We need the clockwise propeller, seen from above, for a small quadcopter: two on each, 200,000 a year. It should lift 0.6 N at 6,500 rpm for 5.7 mN m, and survive hitting furniture. Datum: top of the drive spigot, on its axis, mm. The spigot is 5.01 across at the top and widens by 0.5° a side downward. Two flats, 4 apart, run 3 down from its top, and a 1.7 screw enters it there; the head is 3.2 across. The spigot's moulding gate leaves a mark 1.05 across on that top, 1.9 off the axis, midway between the flats. A fixed cover below has an 8.4 hole, its upper edge at z -4. With the arms open, the nearest other rotor's axis is 162 away; folded, it is 28.6 away, and its parked blades lie beside these, 12.5° off parallel. A dome, 9.2 across, snaps on top to hide the screw. It has two legs, 4.3 wide and 3.6 apart over their outer faces, which reach 3.7 down, with barbs 0.25 proud and 1.4 wide, whose upper faces slope from 2.8 down at the leg to 3.05.

A large, slow disc lifts most for its power. I take 135 mm across, which leaves 162 - 135 = 27 mm to an equal neighbour in flight. With the arms folded, the two trailing edges lie only about 0.4 mm apart near the tips, so the blades can't grow longer or wider there.

PP bends where a stiffer plastic would snap, and flows into thin edges. The blades are aerofoils, about 16 mm wide at most. Their pitch falls from about 25° near the hub to 8.5° at the tip, because the tip moves faster through the air. The trailing edge is 0.4 mm, so that it fills.

The socket is 0.02 mm tighter than the spigot's taper, which centres the propeller. The flats carry the torque: 5.7 N mm over two flats with a lever of about 1 mm is some 3 N each. The screw only holds it down.

A skirt, 7.5 mm across at the hub, enters the cover's hole with about 0.5 mm a side. An oblong well in the hub takes the screw's head and the dome's legs, and two windows give the barbs their ledges. The gate is on the hub, so both blades fill alike.

One window lies over the mark of the spigot's gate, which could otherwise stand up and hold the propeller off its seat. The mark reaches 1.9 + 1.05 / 2 = 2.43 mm from the axis. A window with a flat outer face, 2.37 mm from the axis, would stop 0.06 mm short of the mark's edge, and the hub would rest on it. So the windows' outer faces are arcs that start at the top edge of the socket's wall, 2.49 mm from the axis. That clears the mark by 0.06 mm, as do the inner faces on its other side, and the windows' cores still draw out through the socket.

CAD program (CadQuery, mm):

```python
"""Propeller B. Turns clockwise. The spigot's top, the brief's datum, is at z 42.5 here."""

import math
import cadquery as cq

GEAR_Z, SPIGOT_D, SPIGOT_FLATS, SPIGOT_Z = (30.8, 33.2), 5, 4, (39.5, 42.5)
SPIGOT_PRESS, GEAR_GATE = 0.02, (1.9, 1.05)  # the propeller is a push fit on the spigot's taper; y and size of the gate's mark on the spigot's top, which lies under a window of the hub
PROP_R = 67.5
PROP_HUB_D = 9
PROP_SKIRT_D = 7.5
PROP_Z = (37.2, 42.5, 49.3)
PROP_SEAT = 43.9
CAP_WELL = (4.6, 3.6)
CAP_CATCH = 3
CAP_BARB_WIDTH = 1.4
PROP_BAND = (45, 47.9)  # where the blades meet the hub
BLADE = [(3, 3, -3, 47.7, 24, 2.6), (8, 3.9, -3.6, 48, 25, 1.6), (14, 6.2, -5.5, 48.4, 24, 1.45), (21, 8, -7, 48.5, 20, 1.4),
         (28, 8.4, -7.4, 48.5, 18, 1.35), (44, 7, -7, 48.4, 14, 1.2), (68, 4.4, -6.9, 48.3, 8.5, 1.05)]
CAMBER, TRAILING_EDGE = 0.05, 0.4  # of the chord; mm
MEDIUM = (1.35, 1.9, 3.7, 3.8)
CLEAR = 1


def pin(at, z0, z1, d, draft=0.6):
    """A round boss or hole, d across at z0, that narrows toward z1."""
    height, base, up = abs(z1 - z0), cq.Vector(*at, z0), cq.Vector(0, 0, math.copysign(1, z1 - z0))
    if not draft:
        return cq.Workplane(obj=cq.Solid.makeCylinder(d / 2, height, base, up))
    return cq.Workplane(obj=cq.Solid.makeCone(d / 2, d / 2 - height * math.tan(math.radians(draft)), height, base, up))


def pocket(width, length, y, z0, z1, draft=0.6):
    """A pocket of that size at z0, centred on y, that widens toward z1."""
    height = abs(z1 - z0)
    spread = 2 * height * math.tan(math.radians(draft))
    plane = cq.Plane(origin=(0, y, z1), xDir=(1, 0, 0), normal=(0, 0, math.copysign(1, z0 - z1)))
    return cq.Workplane(plane).rect(width + spread, length + spread).extrude(height, taper=draft)


def smooth(rows, at):
    """The row at that place, on a curve through the rows that never overshoots them."""
    last = len(rows) - 2
    k = min(max(sum(r[0] <= at for r in rows) - 1, 0), last)
    rates = [[(v - u) / (rows[i + 1][0] - rows[i][0]) for u, v in zip(rows[i], rows[i + 1])] for i in (max(k - 1, 0), k, min(k + 1, last))]
    h = rows[k + 1][0] - rows[k][0]
    t, out = (at - rows[k][0]) / h, []
    for a, b, before, here, after in zip(rows[k], rows[k + 1], *rates):
        p, q = (2 * u * v / (u + v) if u * v > 0 else 0 for u, v in ((before, here), (here, after)))
        out.append((1 + 2 * t) * (1 - t) ** 2 * a + t * (1 - t) ** 2 * h * p + t * t * (3 - 2 * t) * b + t * t * (t - 1) * h * q)
    return out[1:]


def spigot(press=0.0):
    return pin((0, 0), GEAR_Z[0] + 0.7, SPIGOT_Z[1], SPIGOT_D + 0.2 - press, 0.5)


def blade_point(r, u, side=0):
    """A point of the camber line at that radius, u of the chord behind the leading edge; with side, of the upper or the lower face. The thickness is a NACA four-digit section's."""
    lead, trail, z, pitch, thick = smooth(BLADE, r)
    chord, slope = lead - trail, math.tan(math.radians(pitch))
    half = 5 * (thick - 0.3 * TRAILING_EDGE) * (0.2969 * u ** 0.5 - 0.126 * u - 0.3516 * u ** 2 + 0.2843 * u ** 3 - 0.1036 * u ** 4) + TRAILING_EDGE * u / 2
    return cq.Vector(r, lead - chord * u, z - chord * u * slope + 4 * CAMBER * chord * u * (1 - u) + side * half * math.hypot(1, slope))


BLADE_STATIONS = range(BLADE[0][0], BLADE[-1][0] + 1, 5)


def blade():
    sections, steps = [], [k / 7 for k in range(-7, 8)]
    for r in BLADE_STATIONS:
        points = [blade_point(r, t * t, math.copysign(1, t)) for t in steps]
        sections.append(cq.Wire.assembleEdges([cq.Edge.makeSpline(points, parameters=steps), cq.Edge.makeLine(points[-1], points[0])]))
    plan = (
        cq.Workplane("XY", origin=(0, 0, PROP_Z[0]))
        .polyline([(0, -12), (PROP_R - 14, -12), (PROP_R - 0.2, -7.6), (PROP_R, 3), (PROP_R - 24, 12), (0, 12)])
        .close()
        .extrude(16)
        .edges("|Z").edges(">X").fillet(7)
        .edges(cq.selectors.NearestToPointSelector((PROP_R - 0.2, -7.6, PROP_Z[0] + 8))).fillet(2)
    )
    return plan.intersect(cq.Workplane(obj=cq.Solid.makeLoft(sections)))


def cap_well():
    return pocket(*CAP_WELL, 0, PROP_SEAT, PROP_Z[2] + 1)


def cap_windows():
    """Cored from below: their roofs are the ledges for the cap's barbs, and one of them clears the mark of the spigot's gate."""
    width, (y, d) = CAP_BARB_WIDTH + 0.3, GEAR_GATE
    top_radius = spigot(SPIGOT_PRESS).faces(">Z").edges().val().radius()
    reach = pin((0, 0), SPIGOT_Z[1], PROP_Z[2], 2 * top_radius, 2)  # their outer faces start at the socket's top edge, so that the cores draw out through it
    inner, outer = y - d / 2 - 0.02, 4
    return [
        pocket(width, outer - inner, s * (inner + outer) / 2, PROP_Z[2] - CAP_CATCH + 0.3, SPIGOT_Z[1] - 0.1).intersect(reach)
        for s in (1, -1)
    ]


def make_propeller_a():
    """Turns anticlockwise, seen from above. It is of PP, which fills the thin trailing edges and takes knocks."""
    hub = (
        pin((0, 0), *PROP_BAND, PROP_HUB_D, 0)
        .union(pin((0, 0), PROP_BAND[1], PROP_Z[2], PROP_HUB_D, 2))
        .union(pin((0, 0), PROP_BAND[0], PROP_Z[1], PROP_HUB_D, 2))
        .union(pin((0, 0), PROP_Z[1], PROP_Z[0], PROP_SKIRT_D, 1))
    )
    one = blade()
    prop = hub.union(one).union(one.rotate((0, 0, 0), (0, 0, 1), 180))

    flat = SPIGOT_FLATS / 2 + 0.02
    flats = (
        cq.Workplane("XY", origin=(0, 0, SPIGOT_Z[0] + 0.2))
        .pushPoints([(s * (flat + 4) / 2, 0) for s in (1, -1)])
        .rect(4 - flat, 8)
        .extrude(SPIGOT_Z[1] - SPIGOT_Z[0] - 0.2)
    )
    socket = spigot(SPIGOT_PRESS).union(pin((0, 0), PROP_Z[0], PROP_Z[0] + 0.6, SPIGOT_D + 0.6, 30)).cut(flats)
    prop = prop.cut(socket).cut(cap_well())
    for window in cap_windows():
        prop = prop.cut(window)
    return prop.cut(pin((0, 0), SPIGOT_Z[1], PROP_SEAT + 1, MEDIUM[CLEAR], 0))


result = make_propeller_a().mirror("XZ")
```
